- Seats the main ball bearing of a servo motor in its aluminium front shield.
- Datum: the shield's inner hub face, with depth measured toward the shaft end.
- Bearing: 100 mm outside, 25 mm wide, entering from the datum side; its front face lies 24.8 mm deep. The outer ring's inner edge is at 41.5 mm radius.
- A flat retainer presses on the ring's rear face.
- Hub: M5 threads at 60.5 mm radius limit the room outside. A shaft seal's holder begins 28.8 mm deep.
- Load: 3.1 kN radial at the bearing; the ring must not creep round.
- Temperature: up to 120 °C in service.
- Quantity: 2,000 a year.

Over a 100 K rise an aluminium bore would grow about 0.10 mm more than the steel bearing ring, enough to let the ring creep. A C45 sleeve only halves that: the 13 mm of aluminium shrunk round it is about as stiff as its 4 mm steel wall (13 × 70 against 4 × 210 kN/mm), and its grip slackens as both warm. The play of 0.02 mm thus becomes about 0.07 mm when hot, and it is the retainer that keeps the ring from creeping. Bending that 4 mm steel plate down by 0.2 mm takes about 3 kN; with a friction of 0.1 on both faces of the ring, at 47 mm radius, this holds 28 N m, against less than 1 N m of drag in the bearing.

It is turned from tube and cast into the shield, whose metal shrinks onto it. A groove 5 mm wide and 1 mm deep round the middle locks it endwise. The last bore cut is made in the shield, together with the shield's other fits.

The wall is 4 mm, so the outside is 108 mm and 4 mm of aluminium remains before the M5 threads. A lip with a 90 mm bore stops the outer ring and touches nothing that turns. The seat is 24.8 mm deep for a 25 mm bearing, so the ring stands 0.2 mm proud and the retainer clamps it.

CAD program (FreeCAD, mm):

```python
"""Front sleeve."""

import FreeCAD as App
import Part
from FreeCAD import Vector

LEAD = 0.5                        # lead-in chamfers
FRONT_BEARING, FRONT_BEARING_AT = (45, 100, 25, 17.5, 8), 17    # 6309 C3
FIXED_PLAY = 0.02
SLEEVE_WALL, SLEEVE_LIP, ANCHOR_W, ANCHOR_DEPTH = 4, 5, 5, 1
FRONT_SLEEVE_AT, BEARING_BACK = 13, FRONT_BEARING_AT + FRONT_BEARING[2]
HUB_FACE = BEARING_BACK - 0.2     # the outer ring stands proud, so that the retainer clamps it


def section(points):
    """A half section (radius, z), to be revolved about z."""
    corners = [Vector(r, 0, z) for r, z in points]
    return Part.Face(Part.makePolygon(corners + corners[:1]))


def sleeve(bearing, play, depth, length):
    """A steel ring that is cast into its shield, and bored there in one chucking with the spigot. Its mouth is at z = 0.
    The outside, with the groove that anchors it, and the inside, each from the mouth to the lip's face."""
    a, b, lip, groove = bearing[1] / 2 + SLEEVE_WALL, (bearing[1] + play) / 2, bearing[1] / 2 - SLEEVE_LIP, (ANCHOR_W - length) / 2
    outside = [(a, 0), (a, groove), (a - ANCHOR_DEPTH, groove), (a - ANCHOR_DEPTH, groove - ANCHOR_W), (a, groove - ANCHOR_W), (a, -length)]
    return outside, [(b + LEAD, 0), (b, -LEAD), (b, -depth), (lip, -depth), (lip, -length)]


FRONT_SLEEVE = (FRONT_BEARING, FIXED_PLAY, HUB_FACE - FRONT_BEARING_AT, HUB_FACE - FRONT_SLEEVE_AT)


def make_cup(outside, inside):
    return section(outside + inside[::-1]).revolve(Vector(0, 0, 0), Vector(0, 0, 1), 360)


result = make_cup(*sleeve(*FRONT_SLEEVE))
Part.show(result)
```
